A toy's rear frame hangs on its power block by two struts, one a side. Each runs from a large connector at the block to a small one in the frame, with hubs 53.0 mm apart. Datum is the large hub's centre.

- Large socket: floor at 10.1 mm, locking ribs at 13.4, jaws to 18.7; grips a 6 mm round.
- Small socket, measured back from its own hub: floor at 6.1, ribs at 8.2, jaws to 11.2; grips a 3.6 mm round.
- All locking ribs have 45° flanks.

While the toy stands on its feet, the rear leg pushes up with about 0.4 N at its hip, 80 mm from the datum, and the strut takes this in bending. Children snap it in and out by hand. 100,000 a year, indoors.

The floors leave 53.0 - 10.1 - 6.1 = 36.8 mm. One end must be 6 mm and the other 3.6, so the question is where to step. Bending grows toward the large hub, so the 6 mm part takes 23.5 mm of the length; a 1.5 mm cone leads to the thin part.

The thin part's grooves begin 35.6 mm from the datum. There the moment is 0.4 × 44.4 = 18 N mm, and the cross of 1.3 mm ribs, about 3.0 mm³, sees 6 MPa; the small neck, 1.1 mm³, sees 13 at most. Acetal bears that easily, and it survives repeated snapping.

Each end starts round, for 6 mm at the large end and 4.8 at the small one, and has a neck for the locking ribs: 3.7 mm at the large end, 2.24 at the small one. Four grooves along each part keep the plastic from being thick throughout. It is injection moulded, parted along two ribs so that the grooves draw.

The model, in build123d:

```python
"""Lime rod, along x. Its thick end lies at x = 0, 10.1 mm from the large hub's centre."""

from math import sqrt
from typing import NamedTuple
from build123d import *

class Gauge(NamedTuple):
    rod: float  # rod diameter
    rib: float  # thickness of the rod's four ribs
    end: float  # round length at each end of a rod
    neck: float  # neck diameter
    thick: float  # connector thickness
    wide: float  # over the jaws
    bore: float  # hub bore
    web: float
    floor: float  # socket floor, on which a rod's end bears
    pocket: float  # width of the flange pocket
    root: float  # radius at the jaws' roots
    lock: float  # locking ribs, whose flanks wedge in the neck or the grooves
    ride: float  # how far each jaw opens as a rod is clipped in crosswise
    tip: float  # jaw tips
    barb: float = 0.28  # each jaw's lip over the rod
    pinch: float = 0.04  # how far each jaw stays sprung on a rod that lies end-on
    bite: float = 0.06  # the same, crosswise


SMALL = Gauge(rod=3.6, rib=1.3, end=4.8, neck=2.24, thick=3.7, wide=5.6, bore=3.8, web=0.85, floor=6.1, pocket=3.62, root=0.4, lock=8.2, ride=0.22, tip=11.2)
LARGE = Gauge(rod=6.0, rib=2.1, end=6.0, neck=3.7, thick=6.0, wide=9.2, bore=6.25, web=1.3, floor=10.1, pocket=6.02, root=0.6, lock=13.4, ride=0.27, tip=18.7)
NECK_NIP = 0.02  # of the locking ribs in a rod's neck
SPAN_AMBER = 37.5  # side of a square whose diagonal is this rod's span, hub to hub
SPAN_GREY = SPAN_AMBER * sqrt(2)
LIME_THICK = 23.5
STEP_CONE = 1.5


def flank_foot(g):
    """Where the two 45 degree flanks of a locking rib would meet, from the socket's middle."""
    return g.rib / sqrt(2) - g.bite


def rod_half(g, plain):
    """Half section of one end of a rod, along x from 0: flange, neck and shank."""
    middle, foot = g.lock - g.floor, flank_foot(g) + NECK_NIP
    r, edge = g.rod / 2, 0.65 * g.root
    with BuildSketch() as half:
        Polygon((0, 0), (plain, 0), (plain, r), (middle + r - foot, r), (middle, foot), (middle - r + foot, r), (edge, r), (0, r - edge), align=None)
        fillet(half.vertices().sort_by_distance((middle, foot))[0], (g.neck / 2 - foot) / (sqrt(2) - 1))
    return half.sketch


def grooves(g, start, stop):
    """The four grooves that leave a rod its cross of ribs."""
    with BuildPart() as cutter:
        with BuildSketch(Plane.YZ.offset(start)):
            with GridLocations(g.rod + g.rib, g.rod + g.rib, 2, 2):
                RectangleRounded(g.rod, g.rod, g.rib / 5)
        extrude(amount=stop - start)
    return cutter.part


def rod_long(span, first=SMALL):
    return span - first.floor - SMALL.floor


span = SPAN_GREY
thick_long = LIME_THICK

long = rod_long(span, LARGE)
thin_from = thick_long + STEP_CONE
with BuildPart() as rod:
    with BuildSketch():
        add(rod_half(SMALL, long - thin_from))
        mirror(about=Plane.YZ.offset(long / 2), mode=Mode.REPLACE)
        add(rod_half(LARGE, thick_long))
        Polygon((thick_long, 0), (thin_from, 0), (thin_from, SMALL.rod / 2), (thick_long, LARGE.rod / 2), align=None)
    revolve(axis=Axis.X)
    add(grooves(LARGE, LARGE.end, thick_long - 0.5), mode=Mode.SUBTRACT)
    if long - thin_from > 2 * SMALL.end:
        add(grooves(SMALL, thin_from + 0.5, long - SMALL.end), mode=Mode.SUBTRACT)

result = rod.part
```
